This part insulates the copper from the iron in one slot of a 400 V motor stator.

Take the stator axis as origin and the slot's centre line as Y. Half the slot runs through (1.5, 38.2), (5.51, 38.90), (9.44, 53.58) and (0, 56.11) mm; the other half mirrors it. Corners inside the slot have 0.75 mm radius. The slot is open toward the axis by 3 mm, and the wire goes in there, so keep that way at least 2.5 mm wide.

The iron is 80 mm long. A 1.5 mm plastic plate with the same slot lies on each end, and the insulation must reach through both. Copper space is short: take no more than 0.6 mm from each wall.

The winding reaches 110 °C and is later soaked in resin. At twelve a motor we use 120,000 a year.

Every face of iron that the finished coil could touch has to be covered, including the undersides of the tooth tips. I use a PET profile already drawn to the slot's shape and cut it to length. At 120,000 a year that leaves one cut per piece and no folding.

The wall is 0.5 mm, inside the 0.6 mm allowed. The outside follows the slot with 0.75 mm corners, and the inside corners keep 0.25 mm, so the wall stays even round the bends.

The section is open toward the axis. Its two lips lie on the tooth tips and end at their edges, which leaves about 2.8 mm for the wire.

The length is 80 + 2 x 1.5 = 83 mm, flush with the outer faces of both end plates. No iron edge is left bare where the wire turns out of the slot.

The model, in CadQuery:

```python
"""Slot liner."""

from math import cos, radians, sin
import cadquery as cq

STACK_L = 80
TEETH = 12
TOOTH_W, TOOTH_NECK, TOOTH_ROOT = 9.5, 39, 54.2
SLOT_MOUTH, SHOE_R, SLOT_CORNER = 3, 38.2, 0.75
LINER_T = 0.5
PLATE_T = 1.5
LINER_L = STACK_L + 2 * PLATE_T
HALF_SLOT = 180 / TEETH


def slot_corners():
    """The right half of a slot that lies on +Y, from the shoe to the middle of the yoke."""
    c, s = cos(radians(HALF_SLOT)), sin(radians(HALF_SLOT))
    on_tooth = [(v * s - TOOTH_W / 2 * c, v * c + TOOTH_W / 2 * s) for v in (TOOTH_NECK, TOOTH_ROOT)]
    return [(SLOT_MOUTH / 2, SHOE_R), *on_tooth, (0, TOOTH_ROOT / c)]


def liner_corners():
    """The liner's outside, from the tip of one shoe round the slot to the tip of the other."""
    right = slot_corners()
    return right + [(-x, y) for x, y in right[-2::-1]]


corners = [cq.Vector(*p) for p in liner_corners()]
directions = [(b - a).normalized() for a, b in zip(corners, corners[1:])]
normals = [cq.Vector(-d.y, d.x, 0) for d in directions]
inner = [
    p + (m + n) * (LINER_T / (1 + m.dot(n)))
    for p, m, n in zip(corners, normals[:1] + normals, normals + normals[-1:])
]

# The upright edges at the tips of the shoes stay sharp
outside = (
    cq.Workplane("XY")
    .polyline(corners)
    .close()
    .extrude(LINER_L)
    .edges("|Z")
    .filter(lambda e: e.Center().y > SHOE_R + LINER_T)
    .fillet(SLOT_CORNER)
)

# The inside runs out through the mouth, between the ends of the liner
inside = (
    cq.Workplane("XY")
    .polyline(inner + [corners[-1], corners[0]])
    .close()
    .extrude(LINER_L)
    .edges("|Z")
    .filter(lambda e: e.Center().y > SHOE_R + LINER_T)
    .fillet(SLOT_CORNER - LINER_T)
)

result = outside.cut(inside)
```
